- Presses a tubular heater onto the flat aluminium sheet that spreads its heat round an oven chamber. Poor contact would overheat the heater.
- The heater is 8 mm in diameter and straight here. Its sheath can reach 550 °C.
- Two M4 studs stand beside it, 6.5 mm from its axis and 90 mm apart. They end 17 mm above the sheet.
- Room, from the heater's axis and the midpoint between the studs: 22 mm on the studs' side, where a thermostat sits; 83 mm each way along the heater, where a gas boss begins; 22 mm above the sheet, where insulation lies.
- Each heater is held at three places, on both sides and the roof of the chamber. The work is done from outside with hand tools, also when a heater is changed.
- 4,800 a year, for dry indoor air.

With studs on one side of the heater only, a flat strip would tilt under the nuts. I fold a heel on it, so that it works as a clamp: heater at one edge, heel at the other, nuts between. It is 2 mm 304, laser cut and folded once; painted or plated steel would not keep its coating at 550 °C.

- The heel is 10 mm high outside, so the plate's underside is 8 mm above the sheet, level with the heater's top. It lies flat when the nuts are tight.
- The heel stands 18.5 mm from the heater's axis and the studs 6.5 mm, so the heater gets 12 / 18.5, about two thirds of the nuts' force.
- The plate is 26 mm wide and reaches 6.5 mm past the heater's axis. The heel ends 2.5 mm short of the thermostat.
- A length of 150 mm presses a long stretch of heater and clears the gas boss by 8 mm.
- Two 4.5 mm holes fit the M4 studs.

The part in OpenSCAD (millimetres):

```openscad
// Brace. A clamp that stands on its heel and presses a heater's leg or crown onto the spreader.
// Drawn upside down, heel up: z = 0 is the plate's outer face, x = 0 the heel's outer face.
// The heater's axis runs along y at x = 19.5, and y = 0 is midway between the studs.

$fn = 96;

CLEAR_4 = 4.5;
HEATER_D = 8;

// width, length and thickness; heel's outer face and studs from the heater's axis; studs along the heater from the middle
BRACE_W = 26;
BRACE_L = 150;
BRACE_T = 2;
HEEL_OFFSET = 19.5;
STUD_OFFSET = 6.5;
BRACE_STUDS = [-45, 45];

eps = 0.01;

module rounded_rectangle(w, h, r) {
    offset(r = r) offset(delta = -r) square([w, h]);
}

// Section of a sheet with one leg bent up at an inner radius of one thickness.
module angle(w, h, t) {
    intersection() {
        difference() {
            rounded_rectangle(2 * w, 2 * h, 2 * t);
            translate([t, t]) rounded_rectangle(2 * (w - t), 2 * (h - t), t);
        }
        square([w, h]);
    }
}

difference() {
    rotate([90, 0, 0])
        linear_extrude(height = BRACE_L, center = true)
            angle(BRACE_W, HEATER_D + BRACE_T, BRACE_T);

    for (y = BRACE_STUDS)
        translate([HEEL_OFFSET - STUD_OFFSET, y, -eps])
            cylinder(d = CLEAR_4, h = BRACE_T + 2 * eps);
}
```
